This is the fixed core of an outrunner motor on a multicopter. It carries the stator and the rotor's bearings. Heights are from the mount's flat top.

- Mount: four M3 screws from below, at x ±16, y ±18.
- Stator: 30 mm bore, 15 mm high, underside at 9. Its leads go down 20.5 mm out along x.
- Bearings: two, 10 × 22 × 6 mm, bonded. The lower starts at 5, and the upper ends at 26.5 under a spring.
- Shaft: ends at 5, with a washer and screw head reaching 3.7 mm below that.
- Rotor: its ring, 70 mm outside and 66 inside, starts at 6.

The propeller lifts with 120 N, and peak torque is 3.3 N m. The motor is open to air and spray. Output is 120 a year.

Stator and both bearings must share one axis, so I turn the base from 6061 bar with a central post.

The post is 29.96 mm across, which leaves a thin bond gap in the stator's bore. At 3.3 N m the bond carries 220 N over 1,414 mm², only 0.16 MPa. A 34 mm shoulder holds the stator at 9 mm.

Both bearing seats are 22.02 mm, with room for retaining compound. The 19 mm bore between them forms two shoulders that touch the outer rings only. Thrust pulls the lower bearing up against its shoulder, so the bond does not have to hold it. The bearings' centres are 15.5 mm apart. Below the lower bearing the bore stays open for the shaft's screw.

The flange is 68 mm wide and 5 mm thick, 1 mm under the spinning ring. It takes the four M3 threads and a milled 16 × 6 mm slot for the leads.

The part in FreeCAD (millimetres):

```python
"""Motor base."""

import FreeCAD as App
import Part
from FreeCAD import Vector

MOUNT_SCREW_Y = 18
MOTOR_SCREWS = [(x, y) for x in (-16, 16) for y in (-MOUNT_SCREW_Y, MOUNT_SCREW_Y)]
BASE_D, BASE_T = 68, 5
STATOR_Z = 9
STATOR_BORE = 30
SHOULDER_D, POST_HEIGHT = 34, 26.5
BOND_GAP = 0.04
BEARING_D = 22
BEARING_WIDTH = 6
BEARING_SHOULDER = 19
BEARING_SEAT = BEARING_D + 0.02  # room for retaining compound
BEARING_ZS = (BASE_T, POST_HEIGHT - BEARING_WIDTH)
LEAD_X, LEAD_SLOT = 20.5, (16, 6)
LEAD_IN = 0.3
UP = Vector(0, 0, 1)


def turned(*profile):
    """Revolves a half section of (radius, z) about z."""
    points = [Vector(r, 0, z) for r, z in profile]
    half = Part.Face(Part.makePolygon(points + points[:1]))
    return half.revolve(Vector(0, 0, 0), UP, 360)


def slot(x, length, width, depth):
    """A round-ended slot along y, centred on (x, 0), from z = 0 up."""
    r = width / 2
    y = length / 2 - r
    a, b = Vector(x + r, -y, 0), Vector(x + r, y, 0)
    c, d = Vector(x - r, y, 0), Vector(x - r, -y, 0)
    outline = Part.Wire([
        Part.LineSegment(a, b).toShape(),
        Part.Arc(b, Vector(x, y + r, 0), c).toShape(),
        Part.LineSegment(c, d).toShape(),
        Part.Arc(d, Vector(x, -y - r, 0), a).toShape(),
    ])
    return Part.Face(outline).extrude(UP * depth)


BASE_EDGE, LEAD_SLOT_DEPTH = 2, BASE_T + 0.5

post, seat, shoulder = (STATOR_BORE - BOND_GAP) / 2, BEARING_SEAT / 2, BEARING_SHOULDER / 2
lower, upper = BEARING_ZS[0] + BEARING_WIDTH, BEARING_ZS[1]
base = turned((seat + LEAD_IN, 0), (BASE_D / 2 - BASE_EDGE, 0), (BASE_D / 2, BASE_EDGE), (BASE_D / 2, BASE_T), (SHOULDER_D / 2, BASE_T), (SHOULDER_D / 2, STATOR_Z),
              (post, STATOR_Z), (post, POST_HEIGHT - 0.5), (post - 0.5, POST_HEIGHT), (seat + LEAD_IN, POST_HEIGHT), (seat, POST_HEIGHT - LEAD_IN), (seat, upper),
              (shoulder, upper), (shoulder, lower), (seat, lower), (seat, LEAD_IN))
for x, y in MOTOR_SCREWS:
    base = base.cut(Part.makeCylinder(3 / 2, BASE_T, Vector(x, y, 0), UP))
base = base.cut(slot(LEAD_X, *LEAD_SLOT, LEAD_SLOT_DEPTH))

result = base
Part.show(result)
```
